With this knob a child of three winds up a toy crane's hook, turning a drum against 2.5 N mm and a light click. Measured outward along the drum's axis from the boom's middle, the boom's wall ends at 12 mm and the drum at 12.4 mm. The drum offers a D-shaped socket, 6.1 mm across with its flat 2.45 mm from the axis, open outward from 4 mm and widening from there by 0.6° a side; its floor is 1.5 mm thick, with a 2.6 mm hole reached from the far side. Near full lift the turret leaves a circle of 19 mm radius for whatever turns here. It gets pulled, knocked and dropped indoors, and 100,000 are made a year.

Small hands either grip a rim or spin a handle, so the knob offers both. The rim is 37 mm across, just inside the free circle, and 5.5 mm deep. The handle stands 11.5 mm off the axis and 13.5 mm proud of the knob's floor. Winding the load there takes 2.5 / 11.5 = 0.2 N, plus the click.

It is one ABS moulding. A solid handle would sink and cool slowly, so it is cored from behind with a 3.6 mm hole, which leaves a wall of about 1.4 mm. The knob's floor is 1.5 mm thick, and three spokes stiffen it. The spokes and their hub are 2.7 mm high and have 1° of draft, as upright sides would drag in the mould.

The back lies at 13 mm, 1 mm clear of the boom's wall, so it doesn't rub. The drum's end, 0.6 mm behind it, turns with it. A D-shaped stem, 6 mm across, carries the torque into the socket. A 2.3 mm thread-forming screw through the socket's floor bites into a 1.85 mm hole in the stem and holds the knob against pulls.

CAD program (CadQuery, mm):

```python
"""Winch knob."""

import cadquery as cq

WALL, DRAFT, DEEP = 1.5, 1, 0.6  # DEEP: the draft of the stem and its pilot bore
S_PILOT = 1.85
FOOT_W = 12

KNOB_R = 18.5
KNOB_Z = FOOT_W + 1
STEM_END = 4
CRANK = (0, 11.5)

floor = cq.Workplane("XY", origin=(0, 0, KNOB_Z + WALL))

# Dished knob with a rounded rim
body = (
    cq.Workplane("XZ")
    .polyline([
        (0, KNOB_Z),
        (KNOB_R, KNOB_Z),
        (KNOB_R - 0.1, KNOB_Z + 5.5),
        (KNOB_R - 2.9, KNOB_Z + 5.5),
        (KNOB_R - 3, KNOB_Z + WALL),
        (0, KNOB_Z + WALL),
    ])
    .close()
    .revolve(360, (0, 0, 0), (0, 1, 0))
    .faces(">Z").edges().fillet(1.2)
)

# Ribs and hub
for angle in (60, 180, 300):
    rib = floor.center(8, 0).rect(16, 2.2).extrude(4.2 - WALL, taper=DRAFT)
    body = body.union(rib.rotate((0, 0, 0), (0, 0, 1), angle + 30))
body = body.union(floor.circle(5 / 2).extrude(4.2 - WALL, taper=DRAFT))

# Hollow crank handle
crank = (
    floor.center(*CRANK)
    .circle(6.4 / 2)
    .extrude(15 - WALL, taper=DRAFT)
    .faces(">Z").edges().fillet(1.2)
)
crank_bore = (
    cq.Workplane("XY", origin=(0, 0, KNOB_Z))
    .center(*CRANK)
    .circle(3.6 / 2)
    .extrude(13, taper=DRAFT)
)
body = body.union(crank).cut(crank_bore)

# D-shaped stem with its pilot bore
stem_d = 6
stem_plane = cq.Workplane("XY", origin=(0, 0, STEM_END))
flat = (
    stem_plane
    .center((stem_d / 2 - 0.6 - stem_d) / 2, 0)
    .rect(stem_d + stem_d / 2 - 0.6, 2 * stem_d)
    .extrude(KNOB_Z - STEM_END, taper=-DEEP)
)
stem = (
    stem_plane
    .circle(stem_d / 2)
    .extrude(KNOB_Z - STEM_END, taper=-DEEP)
    .intersect(flat)
)
pilot = stem_plane.circle(S_PILOT / 2).extrude(KNOB_Z + 1 - STEM_END, taper=DEEP)

result = body.union(stem).cut(pilot)
```
